Fitters set a servo motor's resolver by turning its stator in a round carrier, then fix it with three small clamps. Design the clamp. Radii are from the motor's axis.

- The stator's body has a radius of 26.2 mm. A step leads to a smaller part of radius 23.5 mm, and the clamp presses on the step's face.
- Its M3 screw stands at radius 31 mm, in a carrier with an outer radius of 36 mm whose rim lies 0.25 mm below the step.
- It should release the stator completely, so that it can be lifted out, without the screw being removed.
- Warm, dry air inside the motor, about 105 °C; vibration.
- 1,200 a year.

A round disc with one flat does both jobs. It is 14 mm across, so on its screw it reaches in to radius 24 mm. There it laps the step by 2.2 mm and stays 0.5 mm clear of the smaller part.

The flat lies 4.5 mm from the hole. Half a turn brings it inward, to radius 26.5 mm, just outside the stator's 26.2 mm, and the stator lifts out with all three screws still in place. While clamping, the flat faces outward at 35.5 mm and keeps the disc within the carrier.

The clamp is laser-cut from 3 mm stainless 304 and tumbled. The thickness keeps it stiff as it bridges from step to carrier, and the steel needs no coating that could flake near the bearing. The hole is 3.4 mm for the M3 screw.

The model, in build123d:

```python
"""Resolver clamp."""

from build123d import *

CLEARANCE = {2.5: 2.9, 3: 3.4, 4: 4.5, 5: 5.5}
CARRIER_M = 3
CLAMP_D = 14
CLAMP_T = 3
CLAMP_FLAT = 4.5

with BuildPart() as clamp:
    with BuildSketch():
        Circle(CLAMP_D / 2)
        with Locations((CLAMP_FLAT, 0)):  # half a turn brings the flat inward and frees the resolver
            Rectangle(CLAMP_D, CLAMP_D, align=(Align.MIN, Align.CENTER), mode=Mode.SUBTRACT)
        Circle(CLEARANCE[CARRIER_M] / 2, mode=Mode.SUBTRACT)
    extrude(amount=CLAMP_T)

result = clamp.part
```
